- Rear half of a drone's tilting camera head, which turns 90° from level to straight down.
- Datum: tilt axis at mid-width; x left, y up, z forward; mm.
- Front half: meets it at z 0, where the head runs from y -9.8 to 12.3 and is 28.2 wide at most. Its 3.1 bosses, for 1.4 x 5 screws, end there at (±8.5, 8) and (±6.9, -7).
- Servo inside: x -3.9 to 10.6, y ±4.1, z -11.9 to 4.1. Its 5 mm boss leaves on the left, on the axis.
- A fixed 6 mm hollow trunnion enters on the right, on the axis, and passes the leads.
- Side brackets stand at x ±14.4.
- The aircraft's belly stands 15 behind the axis, from 8.1 below it up to the floor overhead. That floor is 21.1 above the axis, and slopes down to 19.8 above it at the belly.
- Outdoors, dry; knocks.
- 200,000 a year.

The servo fixes the depth and the belly fixes the shape. The back face must lie at z -13.3 to cover the servo. With the waist's full height carried back, the lower corner would swing at √(9.8² + 13.3²) = 16.5 mm and strike the belly at 15. So the half tapers to between y -5.8 and 5.9, and its corners swing at 14.5 mm.

It is an ABS moulding with 1.1 mm walls, but for the sloping top and bottom, which grow from 1.0 mm at the joint to 1.5 and 1.4 mm at the back. Ribs above and below the servo leave it at most 0.15 mm on each side, and one more stops it endways.

The bores for the servo's boss and the trunnion are split between the halves, so the halves must line up. Two collars, 0.9 mm high, rise round the front half's upper bosses and see to that; their mouths are tapered to find the bosses. The screws enter from behind through 3.1 mm wells, out of sight from the front.

The model, in FreeCAD:

```python
"""Camera back."""

import math
import FreeCAD as App
import Part
from FreeCAD import Vector

WALL = 1.0
HEAD_WALL = 1.1
PIN_DRAFT = 0.6  # bosses, ribs and bores
CORNER, FOOT = 0.5, 0.3  # inside radii: where walls meet, and at the feet of ribs and bosses
PLAY = 0.2  # between mouldings that move
GAP = 0.1  # on each side, between mouldings that sit in each other
SMALL_CLEAR = 1.6
SMALL_HEAD = 3.1
SMALL_BOSS = 3.1


def whole(half):
    """An outline from its +x half."""
    return [*half, *[(-x, *rest) for x, *rest in half[::-1] if x]]


LIP_H = 0.9
HEAD_WAIST = whole([(13.2, -9.8, 1.3), (13.7, 1, 3), (14.1, 9.1, 1.3), (11.7, 12.3, 1.3)])
HEAD_BACK = whole([(12.3, -5.8, 1.3), (12.6, 0, 3), (12.9, 3.4, 1.3), (11.3, 5.9, 1.3)])
BACK_Z = -13.3
HEAD_SCREWS = ((8.5, 8), (6.9, -7))
SERVO_W = 8.2
SERVO_H = 14.5
SERVO_X = 10.6
SERVO_BOSS = 5
TRUNNION_D = 6
CHEEK_X = 14.4


def corners(outline):
    """Each corner (x, y, radius), counter-clockwise: its place, its radius, and the ways in and out."""
    points = [Vector(x, y, 0) for x, y, radius in outline]
    for k, (point, corner) in enumerate(zip(points, outline)):
        come = (point - points[k - 1]).normalize()
        go = (points[(k + 1) % len(points)] - point).normalize()
        yield point, corner[2], come, go


def inset(outline, by, least=0.2):
    """The outline moved inward; its round corners keep a least radius."""
    moved = []
    for point, radius, come, go in corners(outline):
        place = point + Vector(0, 0, 1).cross(come + go) * (by / (1 + come.dot(go)))
        moved.append((place.x, place.y, max(radius - math.copysign(by, come.cross(go).z), least)))
    return moved


def contour(outline, z=0.0):
    """The outline as lines and arcs at height z."""
    turns = []
    for point, radius, come, go in corners(outline):
        point, half = point + Vector(0, 0, z), come.getAngle(go) / 2
        reach = radius * math.tan(half)
        middle = point + (go - come).normalize() * (radius * (1 / math.cos(half) - 1))
        turns.append((point - come * reach, middle, point + go * reach))
    edges = []
    for (start, middle, end), following in zip(turns, [*turns[1:], turns[0]]):
        edges.append(Part.Arc(start, middle, end).toShape())
        edges.append(Part.LineSegment(end, following[0]).toShape())
    return Part.Wire(edges)


def post(at, root, tip, d, draft=PIN_DRAFT):
    """An upright boss or core pin, d across at its tip."""
    high = abs(tip - root)
    way = Vector(0, 0, math.copysign(1, tip - root))
    return Part.makeCone(d / 2 + high * math.tan(math.radians(draft)), d / 2, high, Vector(*at, root), way)


def hole(at, z0, z1, d):
    return Part.makeCylinder(d / 2, z1 - z0, Vector(*at, z0))


def rib(x, y, across, along, root, tip):
    """An upright rib, across by along at its tip."""
    high = tip - root
    a, b = across / 2, along / 2
    grow = high * math.tan(math.radians(PIN_DRAFT))
    wedge = Part.makeWedge(-a - grow, 0, -b - grow, -b, -a, a + grow, high, b + grow, b, a)
    return wedge.rotated(Vector(0, 0, 0), Vector(1, 0, 0), 90).translated(Vector(x, y, root))


def both(*solids):
    """Features of the +x side, and their twins."""
    return [s for solid in solids for s in (solid, solid.mirror(Vector(0, 0, 0), Vector(1, 0, 0)))]


def feet(part, room, features):
    """The inside corners at which the features meet the walls and floor of the room."""
    skin, features = room.Shells[0], Part.makeCompound(features)
    found = []
    for edge in part.Edges:
        middle = Part.Vertex(edge.valueAt((edge.FirstParameter + edge.LastParameter) / 2))
        if features.distToShape(middle)[0] < 0.002 and skin.distToShape(middle)[0] < 0.002:
            found.append(edge)
    return found


def level(edges, z):
    """Those of the edges that lie flat at height z."""
    return [edge for edge in edges if all(abs(v.Z - z) < 0.02 for v in edge.Vertexes)]


def head_body(end, z, by=0.0):
    """One half of the camera head as a solid, or the room that lies by inside it."""
    way = math.copysign(1, z)
    waist = contour(inset(HEAD_WAIST, by, CORNER + PLAY), -way * by * 0.01)
    far = contour(inset(end, by, CORNER + PLAY), z - way * by)
    return Part.makeLoft([waist, far], True, True)


def head_room(end, z):
    """The room inside one half, rounded at its far end."""
    room = head_body(end, z, HEAD_WALL)
    return room.makeFillet(CORNER, level(room.Edges, z - math.copysign(HEAD_WALL, z)))


def head_bores():
    """For the servo's boss on the left and the fixed trunnion on the right."""
    deep = CHEEK_X + 1 - SERVO_X
    return [
        Part.makeCylinder((SERVO_BOSS + PLAY) / 2, deep, Vector(SERVO_X, 0, 0), Vector(1, 0, 0)),
        Part.makeCylinder((TRUNNION_D + PLAY) / 2, deep, Vector(-SERVO_X, 0, 0), Vector(-1, 0, 0)),
    ]


def head_wells():
    return both(*(post(at, BACK_Z - 1, -WALL, SMALL_HEAD) for at in HEAD_SCREWS))


def make_camera_back():
    room = head_room(HEAD_BACK, BACK_Z)
    # Screw wells, and ribs that hold the servo
    ribs = [rib(x, s * (SERVO_W / 2 + 5.15), WALL, 10, BACK_Z, -1) for x in (-1, 2.5) for s in (1, -1)]
    ribs.append(rib(SERVO_X - SERVO_H - 0.7, 0, WALL, 6, BACK_Z, -7))
    # The bosses have their nominal width at z = 0 and run on through the open side of the room
    boss_tip = SMALL_HEAD + 2 * WALL - 2 * LIP_H * math.tan(math.radians(PIN_DRAFT))
    features = ribs + both(*(post(at, BACK_Z, LIP_H, boss_tip) for at in HEAD_SCREWS))
    back = head_body(HEAD_BACK, BACK_Z).cut(room.cut(features))
    back = back.makeFillet(FOOT, feet(back, room, features))
    back = back.cut(Part.makeBox(40, 40, 1, Vector(-20, -20, 0)))
    # Two collars take the front half's upper bosses, and so bring the halves' bores in line
    collar = hole(HEAD_SCREWS[0], 0, LIP_H, SMALL_HEAD + 2 * WALL - GAP)
    collar = collar.cut(post(HEAD_SCREWS[0], LIP_H, 0, SMALL_BOSS + GAP, 8))
    back = back.fuse(both(collar))
    return back.cut([*head_bores(), *head_wells(), *both(*(hole(at, -2, 0, SMALL_CLEAR) for at in HEAD_SCREWS))])


result = make_camera_back()
Part.show(result)
```
